A wing flap 730 mm long turns on three fixed posts, at its middle and 339 mm to either side, and needs the pin that runs through them; there are two flaps on an aircraft, so four pins a year. The posts have 4.1 mm holes and the ribs of the flap 4.2 mm holes; the outer faces of the two end ribs lie 351.3 mm from the middle, and M4 lock nuts, 5 mm high, hold the pin there so that it turns with the flap. The control rod can load a hinge with 220 N, the joint gets wet, and nothing may stand out beyond the flap's ends.

The holes and nuts call for a 4 mm pin with an M4 thread at each end. Stainless steel 304 bar stays free of rust in a wet hinge and needs no coating, which would use up the 0.1 mm of play in the posts. It is sawn from stock and threaded.

The pin is 716.6 mm long. Each end stands 7 mm out of its rib, so the 5 mm nut is fully engaged with 2 mm showing, and the tip is still 6.7 mm inside the flap's end.

It has to be pushed through three posts and several ribs in turn, so both ends have a 0.5 mm chamfer to find the holes. Under 220 N the shear stress is 220 / 12.6 = 17 MPa. Bending counts for more: each post has a 6 mm rib close by on one side only, 0.3 mm away, so the load acts 3.3 mm from the post's face. With a section modulus of 6.28 mm³ that gives 220 x 3.3 / 6.28 = 116 MPa, and even soft 304 bar yields only at about 200 MPa.

The part in CadQuery (millimetres):

```python
"""Flap rod."""

import cadquery as cq

RIB = 6
FLAP_L = 730
HINGE_INSET = 26
HINGE_ROD = 4
POST_D = 12
ROD_TIP = 7
SURFACE_RIB_AT = POST_D / 2 + 0.3  # from a hinge to the rib beside it


def rod_length(surface):
    return surface - 2 * (HINGE_INSET - SURFACE_RIB_AT - RIB - ROD_TIP)


surface = FLAP_L

pin = (
    cq.Workplane("XY")
    .circle(HINGE_ROD / 2)
    .extrude(rod_length(surface) / 2, both=True)
    .faces("<Z or >Z")
    .edges()
    .chamfer(0.5)
)

result = pin
```
